Please draw the battery lid of an outdoor washing robot. Crews open it daily, and it must keep out spray. Heights are from the deck, lengths from the middle of the opening.

- A frame round the opening stands 26 high, 214 long and 231 wide outside. A foam seal 6 thick, glued into the lid, should be pressed to 4 on its edge.
- Hinge in front: its leaf lies against an upright face 129 ahead; M4 screws come from outside at 17 high, 26 left and right of the middle. The lid opens past upright.
- Two threaded M4 posts, 30 high, stand 119 behind the middle, 12.5 left and right. Screws from above lock the lid there.

Battery leads rise 20 above the deck. The deck is 276 wide. The lid carries nothing, but people lean on it. 200 a year.

A shallow box folded from one sheet sheds water over the frame. It is 2 mm 5052, which is enough for a lid that carries no equipment, and its four corners are welded shut.

The top's outside is 32 above the deck: its underside rests on the 30 mm posts and leaves 4 mm over the frame. The screws therefore pull metal onto metal, and press the foam by a third, no more. The skirts are 31 deep and end 1 mm above the deck. Someone who leans on a side of the lid can push it down by that 1 mm, which presses the foam there by about half until he or she lets go.

At 258 long, the front skirt meets the hinge leaf at 129, and the rear skirt passes behind the posts. They stand outside the seal, so their 4.5 holes cannot leak into the battery space. The width of 240 clears the frame by 2.5 a side. The hinge screws enter clinch nuts in holes of 5.4. The side skirts also have four holes of 4.5, outside the seal.

The part in build123d (millimetres):

```python
"""Rear lid."""

from build123d import *

SIDES = (-1, 1)  # right, left
UP = (0, 0, 1)
FORE = (1, 0, 0)
LEFT = (0, 1, 0)
ON_FLOOR = (Align.CENTER, Align.CENTER, Align.MIN)
CLEAR = {3: 3.4, 4: 4.5, 5: 5.5, 6: 6.6}
CLINCH_HOLE = {4: 5.4, 5: 6.4}
DECK_Z = 170
SEAM_GAP, RELIEF = 0.3, 0.5  # at the corners of folded boxes, which are welded shut and dressed
LID_L, LID_W, LID_H, LID_Z = 258, 240, 31, 202
LID_T = 2
REAR_LID_X = -173
LID_SCREW_DX, LID_SCREW_Z = 85, 186
HINGE_R = 3.5
HINGE_SCREW = 13.5
HINGE_Z = DECK_Z + HINGE_R
LID_LEAF_YS = (-26, 26)
LID_POSTS = [(-292, side * 12.5) for side in SIDES]  # two screws draw the battery lid down onto posts, outside its seal


def at(x, y, z, up=UP, ahead=None):
    """A place whose z axis points along up."""
    return Plane((x, y, z), x_dir=ahead or (FORE if abs(up[0]) < 0.5 else LEFT), z_dir=up).location


def out(side, x, y, z):
    """A place on the right (-1) or left (1) side whose z axis points outboard."""
    return at(x, side * y, z, (0, side, 0))


def outline(corners, plane=Plane.XY):
    """A polygon through corners (x, y, radius)."""
    with BuildSketch(plane) as sketch:
        Polygon(*[c[:2] for c in corners], align=None)
        for x, y, radius in corners:
            if radius:
                fillet(sketch.vertices().sort_by_distance((x, y, 0))[0], radius)
    return sketch.sketch


def folded(points, t, plane, radii=None):
    """The section of a bent sheet. The metal lies to the left of the points; bends have an inside radius of t unless radii are given."""
    face = [Vector(*p) for p in points]
    ways = [(b - a).normalized() for a, b in zip(face, face[1:])]
    near, far = [(*points[0], 0)], [(face[0].X - ways[0].Y * t, face[0].Y + ways[0].X * t, 0)]
    for p, a, b, r in zip(face[1:], ways, ways[1:], radii or [t] * len(points)):
        left, shift = a.cross(b).Z > 0, (a + b) * (t / (1 + a.dot(b)))
        near.append((p.X, p.Y, r + t if left else r))
        far.append((p.X - shift.Y, p.Y + shift.X, r if left else r + t))
    ends = [(*points[-1], 0), (face[-1].X - ways[-1].Y * t, face[-1].Y + ways[-1].X * t, 0)]
    return outline(near + ends + far[::-1], plane)


def folded_box(length, width, height, t):
    """An open box folded from one sheet, its floor on z = 0."""
    relieved = 2 * t + RELIEF
    channel = lambda span, plane: folded([(-span / 2, height), (-span / 2, 0), (span / 2, 0), (span / 2, height)], t, plane)
    with BuildPart() as box:
        extrude(channel(width, Plane.YZ), length / 2 - relieved, both=True)
        extrude(channel(length, Plane.XZ), width / 2 - relieved, both=True)
        with Locations(*[(0, side * (width - t) / 2, relieved) for side in SIDES]):
            Box(length, t, height - relieved, align=ON_FLOOR)
        with Locations(*[(end * (length - t) / 2, 0, relieved) for end in SIDES]):
            Box(t, width - 2 * (t + SEAM_GAP), height - relieved, align=ON_FLOOR)
    return box.part


def plain_lid(t):
    """Its top lies on z = 0. The holes in its skirts lie outside the seal."""
    with BuildPart() as lid:
        add(folded_box(LID_L, LID_W, LID_H, t), rotation=(180, 0, 0))
        with Locations(*[out(side, way * LID_SCREW_DX, LID_W / 2, LID_SCREW_Z - LID_Z) for side in SIDES for way in SIDES]):
            Hole(CLEAR[4] / 2, t)
    return lid.part


with BuildPart() as lid:
    add(plain_lid(LID_T))
    with Locations(*[at(LID_L / 2, y, HINGE_Z + HINGE_SCREW - LID_Z, FORE) for y in LID_LEAF_YS]):
        Hole(CLINCH_HOLE[4] / 2, LID_T)
    with Locations(*[(x - REAR_LID_X, y) for x, y in LID_POSTS]):
        Hole(CLEAR[4] / 2, LID_T)

result = lid.part
```
